A glass lifter's frame has two horizontal rails of 60 mm square tube. This piece joins them on the right of the hub and carries a pump box.

Heights are from midway between the rails.
- The rails' facing sides lie at +152 and -152 mm. The piece is welded between them.
- A 12 mm hub plate is welded to its left side, 16 to 28 mm behind its centreline. It can bring in half the weight of an 800 kg pane, 3.9 kN, along the piece or across it, as the frame is turned and tilted.
- The pump box, under 5 kg, is held to the back by M6 screws at +65 and -65 mm, and to the front by M5 screws at +106 and -106 mm. Both rows are on the centreline.
- The box's plates lie in the planes of the rails' front and back faces.
- The inside can't be reached once the frame is welded.
- Outdoor use; 200 a year.

The box's plates lie in the planes of the rails' faces, so the upright takes the rails' own section, 60 mm square. It is S355 tube with a 3 mm wall, sawn to 304 mm to fill the gap. Strength doesn't settle the wall. Along the upright, 3.9 kN over some 660 mm² is 6 MPa; it enters 30 mm to the left of the centreline and 22 mm behind it, which with a section modulus of 11,700 mm³ adds 17 MPa of bending. Across the upright, at the middle of its 304 mm, the same load gives 3,900 × 304 / 4 / 11,700 = 25 MPa. S355 yields at 355 MPa.

No nut can be held inside after welding. Each screw therefore gets a rivet nut, set from outside: 9 mm holes for M6 in the back and 7 mm holes for M5 in the front. Each hole goes through one wall only and has a small countersink, so that the nut's head sits flush and the box plate isn't held off.

All four holes are drilled in a jig before welding, and the piece is coated with the frame.

CAD program (CadQuery, mm):

```python
"""Right upright, drawn lying down: X runs up from midway between the rails, Y to the back and Z to the left, toward the hub."""

import cadquery as cq

BACK = (0, 1, 0)
FRONT = (0, -1, 0)
SIDES = (-1, 1)
TUBE, TUBE_WALL = 60, 3
FACE = TUBE / 2
RAIL_Z = 182
RAIL_IN = RAIL_Z - FACE
RIVET_NUTS = {4: (6, 8, 5), 5: (7, 9.5, 6.5), 6: (9, 11, 8)}  # by thread: hole, length as set and length of the thread
RIVET_SINK = 0.5
BASE_SCREW_Z = 65
FLANGE_SCREW_Z = 106


def square_tube(size, wall, start, end):
    """A length of cold-formed square tube along X."""
    plane = cq.Workplane("YZ", origin=(start, 0, 0))
    bore_size = size - 2 * wall
    outside = plane.rect(size, size).extrude(end - start).edges("|X").fillet(2 * wall)
    bore = plane.rect(bore_size, bore_size).extrude(end - start).edges("|X").fillet(wall)
    return outside.cut(bore)


def nut_seats(tube, x, side, thread):
    """Holes at -x and x that take rivet nuts flush with the wall that faces this side."""
    d = RIVET_NUTS[thread][0]
    wall = cq.Plane(origin=cq.Vector(side) * FACE, xDir=(1, 0, 0), normal=side)
    return (
        tube.copyWorkplane(cq.Workplane(wall))
        .pushPoints([(s * x, 0) for s in SIDES])
        .cskHole(d, d + 2 * RIVET_SINK, 90, depth=2 * TUBE_WALL)
    )


blank = square_tube(TUBE, TUBE_WALL, -RAIL_IN, RAIL_IN)
piece = nut_seats(blank, BASE_SCREW_Z, BACK, 6)
piece = nut_seats(piece, FLANGE_SCREW_Z, FRONT, 5)

result = piece
```
